- Front half of a walking toy's torso; it carries the mechanism, helmet hinges, lamps and switch. 100,000 a year.
- Datum: X from the middle, Y above the floor, Z forward from the seam with the rear shell.
- Three 2.6 × 10 tapping screws enter from behind at (±42, 164.5) and (0, 75.5).
- Helmet rods: Ø2, 47 long, along Z at (±41, 181), centred on the seam, held here. Helmet knuckles end at Z 18.8.
- Arm hubs: Ø8 necks along X at Y 155.5, Z 0; Ø15 flanges at X 33.8 to 36.8. Pull: 50 N outward.
- Click tongues: 3 × 1.6 roots at X ±35.3, Y 164.4, Z 15 to 22.
- Gearbox: 21 wide; tabs 6 high at Y 99 and 144, reaching Z 33.4.
- Lenses 19.5 × 40.1 at (±24.5, 112.7), Ø4 bulbs behind at X ±23. Lens pegs: Ø2 at X ±28, Y 102.7 and 122.7.
- Switch plate 24 × 16.6 at Y 126.8; finger window 21 × 7.
- Legs pass the underside at X 14 to 26.6; the head rises through the top.
- Raised head's levers: Z 3.4 to 6, out to X ±32.4 from Y 167 to 181 and to ±36.9 above. They sink 11 with the head, through the torso's top; the shut helmet's forks dip through it too, out to X ±41 and Z 3. The helmet halves swing 85° and stop on the torso's top, shut and open.
- Motor: can ends at X -37.4, axis at Y 131.7, Z 5.6.
- Wire sockets: two, 4.5 × 5.9 × 9, cemented in at X -40, Y 102 and 110, Z 2 to 11.

Most neighbours enter from behind, so I make this an open shell moulded in HIPS, which cements well to lenses and switch. The wall is 1.8 mm, and ribs and bosses taper toward the seam so that they leave a plain core.

The openings for neck, legs and arm hubs all run out to the seam; none needs a slide. The hub's flange bears on a 1.3 mm rib at X 37, boxed to the side wall, which spreads the 50 N pull.

Each hinge rod is pressed into a 1.95 mm bore in a lug 8 mm wide. The bore starts at Z 19, just beyond the knuckle, and grips about 4 mm of rod. The screws cut into tapered pilots of 2.15 mm.

The belly is an arc of 58 mm radius. At the lenses it slopes 25°, so I lay their seats at that angle, and the lenses follow the belly. The seats are flat: 1 mm deep along the middle, they run out at the long sides, so two pegs on each lens place it. Two boxed sockets hold the gearbox tabs up, down and sideways.

The model, in CadQuery:

```python
"""Front shell."""

from math import atan2, cos, degrees, hypot, radians, sin, sqrt, tan
import cadquery as cq

SIDES = (-1, 1)
WALL, RIB, DRAFT, FINE_DRAFT = 1.8, 1.3, 1.0, 0.6
PLAY = 0.2  # running play of moulded pieces
DECK_Z, CHEST_Z, HIP_Z = 176, 132.5, 89
CHEST_HALF, WAIST_HALF, CHEST_DEPTH, BELLY_DEPTH = 49, 47.2, 22, 39
BELLY_R, FLANK_R, HIP_R, EDGE_R = 58, 28, 3, 1.2
BELT_Z, BELT_DEEP = (111.5, 115.5), 0.8
CROTCH_STEPS = ((10.3, 79), (8.7, 70))  # half width, underside
CROTCH_DEPTH = (10, 20)  # at its underside and at the hip
NECK_NOTCH_HALF, NECK_NOTCH_DEPTH, LEVER_NOTCH_X = 28.2, 29.5, 42
LEG_NOTCH, HIP_RECESS = (13.6, 27.1, 19.3), (HIP_Z + 1.15, 29.3)  # inner, outer, depth; floor, depth
LABEL_HALF = 40
LABEL_RIB_Z = (138.6, 169.4)
VENT_X, VENT_Z, VENT_PITCH = 18.7, 170.8, 1.2
BUCKLE_HALF, BUCKLE_Z, CLASP_HALF, CLASP_Z = 11.8, (90, 105.8), 9.7, (94, 101)
LENS_X, LENS_Z, LENS_SIZE, LENS_CORNER, LENS_SUNK = 24.5, 112.7, (19.4, 40.4), (5, 6.8), 1.0
LENS_PEG = (3.5, 10, 2)
BULB_D = 4
BELLY_BULB_X = 23
BELLY_BULB_DEPTH = 27.5
SWITCH_Z = 126.8
SWITCH_WINDOW = (21, 7)
SWITCH_DEPTH = 36
SWITCH_PEG_Z = 6.3
SWITCH_PEG_D = 2
SCREW_D = 2.6
SCREW_PILOT = 2.1
SHELL_SCREWS = ((-42, 164.5), (42, 164.5), (0, 75.5))
SOCKET_Z, SOCKET_H, SOCKET_DEPTH = (99, 144), 6, 29  # the gearbox's seats
WIRE_D = 0.9
BELLY_CLIP = (8, 114.8, 32)
PLUG_X = -40
PLUG_Z = (102, 110)
PLUG_DEPTH = 2
SOCKET_SIZE = (4.5, 5.9, 9)
HINGE_X, HINGE_Z, LUG_W, LUG_DEPTH, ROD_D, HINGE_ROD_L = 41, 181, 8, (19, 22.5, 25.5), 2, 47
HELMET_OPEN = 85
DOME_Z = 187.5
DOME_R = 45
COLLAR_Z = (176.8, 180.5)
SHUT_PAD_X, OPEN_PAD_X = (25, 27.5), (47, 48.4)  # the stops on the deck
SHOULDER_Z = 155.5
HUB_D = 8
HUB_RIB_X = 37
CLICK_D = 15
CLICK_W = 3
CLICK_T = 1.6
CLICK_ROOT = (15, 22)
MODULE = 0.5
MOTOR_TEETH, FIRST_TEETH, PINION_TEETH, WHEEL_TEETH = 8, 30, 10, 40
PRESS = 0.05
LEAD_IN = 0.4
FRAME_IN = 8.7
FRAME_T = 1.8


def onward(point, length, angle):
    return point[0] + length * cos(radians(angle)), point[1] + length * sin(radians(angle))


STAGE = MODULE * (PINION_TEETH + WHEEL_TEETH) / 2
CRANK_AT = (-10, 106)
SHIFT_AT = onward(CRANK_AT, STAGE, 108)
MOUTH_AT = onward(SHIFT_AT, STAGE, 23)
MOTOR_AT = onward(MOUTH_AT, MODULE * (MOTOR_TEETH + FIRST_TEETH) / 2, 110)
MOTOR_L = 26.9
BAR_Y = (-6, -3.4)
BAR_Z = (167, 172)
LEVER_X = (29.4, 32.4)


def poly(points, r=0):
    sketch = cq.Sketch().polygon([*points, points[0]])
    return sketch.vertices().fillet(r).reset() if r else sketch


def pad(x, y, width, height):
    return cq.Sketch().push([(x, y)]).rect(width, height).reset()


def rect(x0, x1, y0, y1):
    return pad((x0 + x1) / 2, (y0 + y1) / 2, abs(x1 - x0), abs(y1 - y0))


def circle(x, y, d):
    return cq.Sketch().push([(x, y)]).circle(d / 2).reset()


def both_sides(half):
    """A symmetric outline from the points of its right half."""
    return [*half, *((-x, y) for x, y in reversed(half) if x)]


def post(outline, z0, z1, taper=DRAFT):
    """The outline, true at z0, drawn in by the taper toward z1."""
    return cq.Workplane("XY", origin=(0, 0, z0)).placeSketch(outline).extrude(z1 - z0, taper=taper)


def prism(outline, z0, z1):
    return cq.Workplane("XY", origin=(0, 0, z0)).placeSketch(outline).extrude(z1 - z0)


def cone(x, y, d, z0, z1, taper=FINE_DRAFT):
    """A round post that has this diameter at z0, the lower end."""
    height = z1 - z0
    end = d / 2 - height * tan(radians(taper))
    return cq.Workplane(obj=cq.Solid.makeCone(d / 2, end, height, cq.Vector(x, y, z0), cq.Vector(0, 0, 1)))


def across_x(outline, x0, x1):
    """An outline in Y and Z, drawn along X."""
    return cq.Workplane("YZ", origin=(x0, 0, 0)).placeSketch(outline).extrude(x1 - x0)


def across_y(outline, y0, y1):
    """An outline in X and Z, drawn along Y."""
    return cq.Workplane("XZ", origin=(0, y1, 0)).placeSketch(outline).extrude(y1 - y0)


BELLY_CENTRE = BELLY_DEPTH - BELLY_R
LENS_SLOPE = degrees(atan2(LENS_X, sqrt(BELLY_R**2 - LENS_X**2)))
LENS_DEPTH = BELLY_CENTRE + sqrt(BELLY_R**2 - LENS_X**2) - LENS_SUNK / cos(radians(LENS_SLOPE))


def belly(proud):
    return across_y(circle(0, BELLY_CENTRE, 2 * (BELLY_R + proud)), 60, 190)


def on_belly(outline, proud, sunk=0.5):
    return prism(outline, CHEST_DEPTH - 2, BELLY_DEPTH + 5).intersect(belly(proud)).cut(belly(-sunk))


def waist_block(inset, y0, y1):
    x = WAIST_HALF - FLANK_R
    centre = (x, BELLY_CENTRE + sqrt((BELLY_R - FLANK_R) ** 2 - x * x))
    angle = degrees(atan2(centre[1] - BELLY_CENTRE, x))
    blend = onward(centre, FLANK_R - inset, angle)
    middle = onward(centre, FLANK_R - inset, (angle + DRAFT) / 2)
    flank = onward(centre, FLANK_R - inset, DRAFT)
    seam = onward(flank, flank[1] + 2, DRAFT - 90)
    return (
        cq.Workplane("XZ", origin=(0, y1, 0))
        .moveTo(*seam)
        .lineTo(*flank)
        .threePointArc(middle, blend)
        .threePointArc((0, BELLY_DEPTH - inset), (-blend[0], blend[1]))
        .threePointArc((-middle[0], middle[1]), (-flank[0], flank[1]))
        .lineTo(-seam[0], seam[1])
        .close()
        .extrude(y1 - y0)
    )


def torso_body(inset=0):
    seam, half, front = -1 if inset else 0, CHEST_HALF - inset, BELLY_DEPTH + 1

    chest_outline = rect(-half, half, CHEST_Z + inset, DECK_Z - inset).vertices(">Y").fillet(max(2.4 - inset, 0.9)).reset()
    chest = post(chest_outline, seam, front).intersect(
        belly(-inset).union(prism(rect(-60, 60, 100, 185), -2, CHEST_DEPTH - inset))
    )
    if not inset:
        chest = (
            chest.edges()
            .filter(lambda e: e.Center().z > CHEST_DEPTH - 0.1 and (e.Center().y > DECK_Z - 3 or abs(e.Center().x) > half - 2))
            .fillet(EDGE_R)
        )

    waist = (
        waist_block(inset, HIP_Z - 5, CHEST_Z + 4)
        .intersect(post(rect(-60, 60, HIP_Z + inset, 150), seam, front))
        .edges()
        .filter(lambda e: e.Center().y < HIP_Z + inset + 1 and e.Center().z > 1)
        .fillet(HIP_R - inset)
    )

    upper, lower = (post(rect(inset - w, w - inset, z + inset, HIP_Z + 5), seam, front) for w, z in CROTCH_STEPS)
    low, (near, far) = CROTCH_STEPS[1][1], CROTCH_DEPTH
    crotch = upper.union(lower).intersect(
        across_x(poly([(low - 1, -2), (HIP_Z + 4, -2), (HIP_Z + 4, far - 1.1 * inset), (low - 1, near - 1.1 * inset)]), -20, 20)
    )
    return chest.union(waist).union(crotch)


WALL_CORE = torso_body(WALL / 2)


def from_wall(feature):
    """Ribs and bosses, cut off inside the torso's wall."""
    return feature.intersect(WALL_CORE)


def boss(x, y, d, top):
    """A boss that tapers from the torso's wall to its top at that depth."""
    return cone(x, y, d, top, BELLY_DEPTH, -FINE_DRAFT)


def rib(x0, x1, y0, y1, top, root=BELLY_DEPTH):
    """A rib or block that has this outline at its top and thickens toward its root."""
    wider = 2 * (root - top) * tan(radians(FINE_DRAFT))
    outline = pad((x0 + x1) / 2, (y0 + y1) / 2, abs(x1 - x0) + wider, abs(y1 - y0) + wider)
    return post(outline, root, top, FINE_DRAFT)


def lug(side):
    x, low = side * HINGE_X, DECK_Z - 1.6
    return (
        cq.Workplane("XY", origin=(0, 0, LUG_DEPTH[0]))
        .moveTo(x - LUG_W / 2, low)
        .lineTo(x + LUG_W / 2, low)
        .lineTo(x + LUG_W / 2, HINGE_Z)
        .threePointArc((x, HINGE_Z + LUG_W / 2), (x - LUG_W / 2, HINGE_Z))
        .close()
        .extrude(LUG_DEPTH[1] - LUG_DEPTH[0], taper=DRAFT)
    )


def lug_foot(side):
    x, low = side * HINGE_X, DECK_Z - 1
    seam = rect(x - LUG_W / 2 - 0.3, x + LUG_W / 2 + 0.3, low, DECK_Z + 0.3)
    front = rect(x - LUG_W / 2, x + LUG_W / 2, low, DECK_Z + 0.6)
    return cq.Workplane("XY").placeSketch(seam, front.moved(cq.Location(cq.Vector(0, 0, LUG_DEPTH[0])))).loft()


def helmet_stops(side):
    """The pad that the shut half's collar rests on, and the one that its open dome meets."""
    centre = onward((HINGE_X, HINGE_Z), hypot(HINGE_X, DOME_Z - HINGE_Z), degrees(atan2(DOME_Z - HINGE_Z, -HINGE_X)) - HELMET_OPEN)
    under_dome = centre[1] - sqrt(DOME_R**2 - (OPEN_PAD_X[0] - centre[0]) ** 2)
    shut, opened = ([side * x for x in span] for span in (SHUT_PAD_X, OPEN_PAD_X))
    return (
        post(rect(*shut, DECK_Z - 1.5, COLLAR_Z[0] + 0.22), 6, 33, FINE_DRAFT).intersect(belly(-0.3)),
        post(rect(*opened, DECK_Z - 1.6, under_dome - 0.02), 0, 5, FINE_DRAFT),
    )


def lens_outline(side, wider):
    (w, h), (cx, cy) = LENS_SIZE, LENS_CORNER
    slant = hypot(cx, cy)
    u, v = w / 2 - cx + wider * (slant - cx) / cy, h / 2 - cy + wider * (slant - cy) / cx
    half = [(u, -h / 2 - wider), (w / 2 + wider, -v), (w / 2 + wider, v), (u, h / 2 + wider)]
    return poly([(side * LENS_X + x, LENS_Z + y) for x, y in both_sides(half)])


def over_seat(side, sunk=0):
    """All that lies in front of a lens's slanted seat."""
    return (
        prism(rect(-30, 30, -40, 200), -sunk, 20)
        .rotate((0, 0, 0), (0, 1, 0), side * LENS_SLOPE)
        .translate((side * LENS_X, 0, LENS_DEPTH))
    )


# torso with its belt, hinge lugs and helmet stops
shell = torso_body().cut(rib(-60, 60, *BELT_Z, -0.5, BELLY_DEPTH + 1).cut(waist_block(BELT_DEEP, 100, 130)))
for s in SIDES:
    shell = shell.union(lug(s))
    shell = shell.union(cone(s * HINGE_X, HINGE_Z, 6.2, LUG_DEPTH[1] - 1, LUG_DEPTH[2], 3).faces(">Z").edges().fillet(0.8))
    shell = shell.union(lug_foot(s))
    rod_d = ROD_D - PRESS
    shell = shell.cut(prism(circle(s * HINGE_X, HINGE_Z, rod_d), LUG_DEPTH[0], HINGE_ROD_L / 2))
    shell = shell.cut(cone(s * HINGE_X, HINGE_Z, rod_d + 2 * LEAD_IN, LUG_DEPTH[0], LUG_DEPTH[0] + LEAD_IN + 0.1, 45))
    for stop in helmet_stops(s):
        shell = shell.union(stop)
shell = shell.cut(torso_body(WALL))
for s in SIDES:  # shoulder bearings, boxed to the side walls
    room = post(rect(s * (HUB_RIB_X + RIB), s * 60, SHOULDER_Z - 5.2, SHOULDER_Z + 5.2), 0, BELLY_DEPTH, FINE_DRAFT)
    shell = shell.union(from_wall(rib(s * HUB_RIB_X, s * 55, SHOULDER_Z - 6.5, SHOULDER_Z + 7.2, 0).cut(room)))

# relief on the belly
window_w, window_h = SWITCH_WINDOW
for z in LABEL_RIB_Z:
    shell = shell.union(on_belly(pad(0, z, 2 * LABEL_HALF + 1.6, 1), 0.7))
for s in SIDES:
    for k in range(4):
        shell = shell.union(on_belly(pad(s * VENT_X, VENT_Z + k * VENT_PITCH, 4.4, 0.6), 0.3))
shell = shell.union(on_belly(pad(0, SWITCH_Z, window_w + 3, window_h + 3), 0.5))
shell = shell.union(on_belly(rect(-BUCKLE_HALF, BUCKLE_HALF, *BUCKLE_Z), 0.3, 1.5))
shell = shell.union(on_belly(rect(1.2 - BUCKLE_HALF, BUCKLE_HALF - 1.2, CLASP_Z[0] - 1.2, BUCKLE_Z[1] - 1.4), 0.7))
shell = shell.union(on_belly(cq.Sketch().push([(0, sum(BELT_Z) / 2)]).slot(2 * 11.8, 2).reset(), 0.5, 1.2))
shell = shell.union(post(rect(-CLASP_HALF, CLASP_HALF, *CLASP_Z), BELLY_DEPTH - 1, BELLY_DEPTH + 1.6, 25))
arrow = poly(both_sides([(0, CLASP_Z[0] - 0.6), (2.2, sum(CLASP_Z) / 2), (0, CLASP_Z[1] + 1)]), 0.7)
shell = shell.union(post(arrow, BELLY_DEPTH, BELLY_DEPTH + 2.1, 8))

# lenses, their bulbs and the click sockets
for s in SIDES:
    shell = shell.union(from_wall(post(lens_outline(s, 1.4), BELLY_DEPTH, 20, FINE_DRAFT).intersect(over_seat(s, WALL))))
    shell = shell.cut(prism(lens_outline(s, 0.3), 20, 45).intersect(over_seat(s)))
    shell = shell.union(boss(s * BELLY_BULB_X, LENS_Z, BULB_D + 2.4, BELLY_BULB_DEPTH).cut(over_seat(s, 1)))
    shell = shell.cut(cone(s * BELLY_BULB_X, LENS_Z, BULB_D + 0.2, BELLY_BULB_DEPTH, BELLY_DEPTH))
    for t in SIDES:
        shell = shell.cut(prism(circle(s * (LENS_X + LENS_PEG[0]), LENS_Z + t * LENS_PEG[1], LENS_PEG[2] + 0.1), 20, 45))
    x, z = s * (HUB_RIB_X - PLAY - CLICK_W / 2), SHOULDER_Z + CLICK_D / 2 + 0.6 + CLICK_T / 2
    w, h = CLICK_W / 2 + 1.2, CLICK_T / 2 + 1.2
    shell = shell.union(from_wall(rib(x - w, x + w, z - h, z + h, CLICK_ROOT[0])))
    shell = shell.cut(post(pad(x, z, CLICK_W + 0.06, CLICK_T + 0.06), *CLICK_ROOT, FINE_DRAFT))

# seat of the switch plate
shell = shell.union(
    from_wall(
        rib(-12, 12, SWITCH_Z - 8.3, SWITCH_Z + 8.3, SWITCH_DEPTH).cut(
            rib(-12 + RIB, 12 - RIB, SWITCH_Z - 4.2, SWITCH_Z + 4.2, 20)
        )
    )
)
for s in SIDES:
    shell = shell.union(prism(circle(0, SWITCH_Z + s * SWITCH_PEG_Z, SWITCH_PEG_D), SWITCH_DEPTH - 2.8, SWITCH_DEPTH + 0.5))
shell = shell.cut(prism(pad(0, SWITCH_Z, window_w, window_h), SWITCH_DEPTH - 1, BELLY_DEPTH + 2))

x, z, depth = BELLY_CLIP
for s in SIDES:
    for t in SIDES:
        shell = shell.union(from_wall(rib(s * x - 1.2, s * x + 1.2, z + t * WIRE_D / 2, z + t * (WIRE_D / 2 + RIB), depth)))

# hold the sockets
for z in (1.5 * PLUG_Z[0] - PLUG_Z[1] / 2, sum(PLUG_Z) / 2, 1.5 * PLUG_Z[1] - PLUG_Z[0] / 2):
    shell = shell.union(from_wall(rib(-CHEST_HALF, PLUG_X + SOCKET_SIZE[0] / 2, z - 1, z + 1, PLUG_DEPTH + 1)))
for z in PLUG_Z:
    shell = shell.cut(prism(pad(PLUG_X, z, SOCKET_SIZE[0] + 1, SOCKET_SIZE[1] + 0.04), 0, PLUG_DEPTH + SOCKET_SIZE[2]))

# keeps the motor in its seat
FRAME_OUT = FRAME_IN + FRAME_T
shell = shell.union(from_wall(rib(-CHEST_HALF, -FRAME_OUT - MOTOR_L - 0.5, MOTOR_AT[1] - 7.5, MOTOR_AT[1] - 7.5 + RIB, 3)))

# take a sideways push on the head
for s in SIDES:
    shell = shell.union(from_wall(rib(s * (LEVER_X[1] + 0.4), s * CHEST_HALF, BAR_Z[0] - 0.2, BAR_Z[0] + 1.6, -BAR_Y[1] - 0.4)))

for z in SOCKET_Z:
    half = FRAME_OUT + 0.1
    seat = post(pad(0, z, 2 * half, SOCKET_H + 0.1), SOCKET_DEPTH, BELLY_DEPTH, FINE_DRAFT)
    block = rib(-half - RIB, half + RIB, z - SOCKET_H / 2 - RIB, z + SOCKET_H / 2 + RIB, SOCKET_DEPTH)
    shell = shell.union(from_wall(block.cut(seat)))

for x, z in SHELL_SCREWS:
    shell = shell.union(from_wall(boss(x, z, 2 * SCREW_D, 0)))
    shell = shell.cut(cone(x, z, SCREW_PILOT + 0.05, 0, CHEST_DEPTH - WALL if x else CROTCH_DEPTH[0] - 0.3))

# the openings for neck, levers, legs and shoulders, all open to the seam
inner, outer, leg = LEG_NOTCH
neck = [(NECK_NOTCH_HALF, -4), (NECK_NOTCH_HALF - 0.4, 9), (24, 16.5), (17, 22), (8, NECK_NOTCH_DEPTH)]
hip = [(inner - 0.2, -4), (outer + 0.3, -4), (outer, leg), (inner + 0.1, leg)]  # the leg's beam covers it from inside
shell = shell.cut(across_y(poly(both_sides(neck), 3), DECK_Z - 3.2, DECK_Z + 1.6))
shell = shell.cut(across_y(poly(both_sides([(LEVER_NOTCH_X + 0.2, -1), (LEVER_NOTCH_X, PLAY - BAR_Y[0])])), DECK_Z - 3, DECK_Z + 1))
for s in SIDES:
    shell = shell.cut(across_y(poly([(s * x, z) for x, z in hip]), HIP_Z - 0.5, HIP_Z + 2.6))
    shell = shell.cut(post(rect(s * (inner - 0.4), s * (outer + 0.5), HIP_RECESS[0], HIP_Z + 3), -1, HIP_RECESS[1], FINE_DRAFT))
shell = shell.cut(across_x(circle(SHOULDER_Z, 0, HUB_D + 2 * PLAY), -CHEST_HALF - 0.5, CHEST_HALF + 0.5))

result = shell
```
